Fresh plastic under a printer's nozzle is cooled by a small blower, and this piece leads the air from it to the nozzle's tip. Taking the tip as datum, the blower's outer face leans 12° with its top toward the nozzle; its lower edge is 30.7 mm to the right and 31.5 mm up, its 28 mm wide outlet faces down there, and two M2 screws pass through that face 2.5 mm above the edge, 35 mm apart. The heater block at 250 °C has a cover reaching 10 mm to the right, with its underside 5.3 mm up; a tongue 27.4 mm wide on the head's cover, turned in by 38° from the outlet's inner edge, closes the near side of the air's path, at least 2 mm must stay free above the print, and 2,000 a year are required.

The block's heat is close by, so the scoop is steel rather than plastic: 1.2 mm DC01, laser-cut, folded and powder coated. Since the tongue already closes one side, an open channel is enough, and that can be folded from one blank.

A flange goes under the blower's two lower screws. From it the floor turns 43° toward the nozzle and runs 27.5 mm straight. A lip then turns a further 27° and is 4.5 mm long. It ends 12.5 mm from the nozzle's axis and points at the print about 7 mm from the tip, under the block's cover.

The lip's lowest edge is 2.5 mm above the print. The cheeks are 28 mm apart inside, as wide as the outlet, and taper from 8 to 6.4 mm high toward the mouth.

Lip and flange are folded before the cheeks. The screw holes lie in the flange's two ears, beyond the ends of its bend. Their edges are 4.5 mm from it, and twice the thickness plus the bend's radius, 3.4 mm, is enough to keep them round, so they are laser-cut with the blank.

The part in build123d (millimetres):

```python
"""Air scoop. A channel under the blower's two lower screws; its lip sends the air under the heater block's cover to the nozzle's tip.
The origin is in the middle of the blower's outer face, 20 mm above its lower edge; Y runs up that leaning face and Z out of it, away from the nozzle."""

from build123d import *

SHEET, SHEET_R = 1, 1  # covers: thickness, inner bend radius
RELIEF = 0.6  # how far a corner relief runs past a bend
CLEAR = {2: 2.4, 3: 3.4, 4: 4.5, 5: 5.5}  # clearance holes
FAN = 40
BLOWER_HOLES = 35
BLOWER_OUTLET, DUCT_ROOT = 28, -FAN / 2 - SHEET
SCOOP_T, SCOOP_ANGLE, SCOOP_L, SCOOP_CHEEK = 1.2, 43, 27.5, (8, 6.4)  # the cheeks' height at the blower and at the mouth
SCOOP_LIP = (27, 4.5)


def grid(size, centre=(0, 0)):
    """The four corners of a hole pattern."""
    w, h = size if isinstance(size, tuple) else (size, size)
    return [(centre[0] + i * w / 2, centre[1] + j * h / 2) for i in (-1, 1) for j in (-1, 1)]


X, Y, Z = Vector(1, 0, 0), Vector(0, 1, 0), Vector(0, 0, 1)


def outline(points, holes=()):
    """A sketch through (x, y) or (x, y, corner radius), less holes given as (diameter, centres)."""
    with BuildSketch() as sketch:
        corners = [p[:2] for p in points]
        turn = sum(a[0] * b[1] - b[0] * a[1] for a, b in zip(corners, corners[1:] + corners[:1]))
        Polygon(*(corners if turn > 0 else corners[::-1]), align=None)
        for x, y, radius in (p for p in points if len(p) == 3):
            fillet(sketch.vertices().sort_by_distance((x, y, 0))[0], radius)
        for d, centres in holes:
            with Locations(*centres):
                Circle(d / 2, mode=Mode.SUBTRACT)
    return sketch.sketch


def oblong(x0, x1, y0, y1, radius=0):
    """The corners of a rectangle, for outline()."""
    return [(x, y, radius) if radius else (x, y) for x, y in ((x0, y0), (x1, y0), (x1, y1), (x0, y1))]


def mirrored(points):
    """An outline from its right half."""
    return points + [(-p[0], *p[1:]) for p in reversed(points)]


def bend(a, b, out, turn, t, r, angle=90):
    """Adds the bend that carries a sheet on from its edge a-b, on the inner face, and curls toward turn."""
    a, b = Vector(a), Vector(b)
    revolve(Face(Wire.make_polygon([a, b, b - turn * t, a - turn * t])), Axis(a + turn * r, out.cross(turn)), angle)


def folded(plane, v, angle):
    """The inner face of a cover sheet that lies on a plane, runs along -Y as far as v, and is bent toward -Z there."""
    return Plane(plane.location * Pos(0, v, -SHEET_R) * Rot(angle, 0, 0) * Pos(0, 0, SHEET_R))


half, (lip_angle, lip), (wide, narrow) = BLOWER_OUTLET / 2 - SHEET_R, SCOOP_LIP, SCOOP_CHEEK
floor = folded(Plane.XY, DUCT_ROOT, SCOOP_ANGLE)
first, last, clear = -SCOOP_T, RELIEF - SCOOP_L, -SHEET_R - RELIEF
cheek = outline([(first, -SHEET_R), (last, -SHEET_R), (last, clear), (-SCOOP_L - 3, clear), (-SCOOP_L - 4.5, -2.5), (-SCOOP_L, -narrow), (2 - wide, -wide), (first, -2.9)])
with BuildPart() as scoop:
    extrude(outline(mirrored([(half, DUCT_ROOT), (half, -FAN / 2), (FAN / 2, -FAN / 2, 1), (FAN / 2, 6 - FAN / 2, 2)]), [(CLEAR[2], [p for p in grid(BLOWER_HOLES) if p[1] < 0])]), SCOOP_T)
    bend((-half, DUCT_ROOT, 0), (half, DUCT_ROOT, 0), -Y, -Z, SCOOP_T, SHEET_R, SCOOP_ANGLE)
    extrude(floor * outline(oblong(-half, half, -SCOOP_L, 0)), SCOOP_T)
    bend(*[floor.from_local_coords((u, -SCOOP_L)) for u in (-half, half)], -floor.y_dir, -floor.z_dir, SCOOP_T, SHEET_R, lip_angle)
    extrude(folded(floor, -SCOOP_L, lip_angle) * outline(oblong(-half, half, -lip, 0)), SCOOP_T)
    for side in (-1, 1):
        bend(*[floor.from_local_coords((side * half, v)) for v in (first, last)], X * side, -floor.z_dir, SCOOP_T, SHEET_R)
        extrude(floor * (Plane.YZ.offset(side * BLOWER_OUTLET / 2) * cheek), SCOOP_T, dir=X * side)

result = scoop.part
```
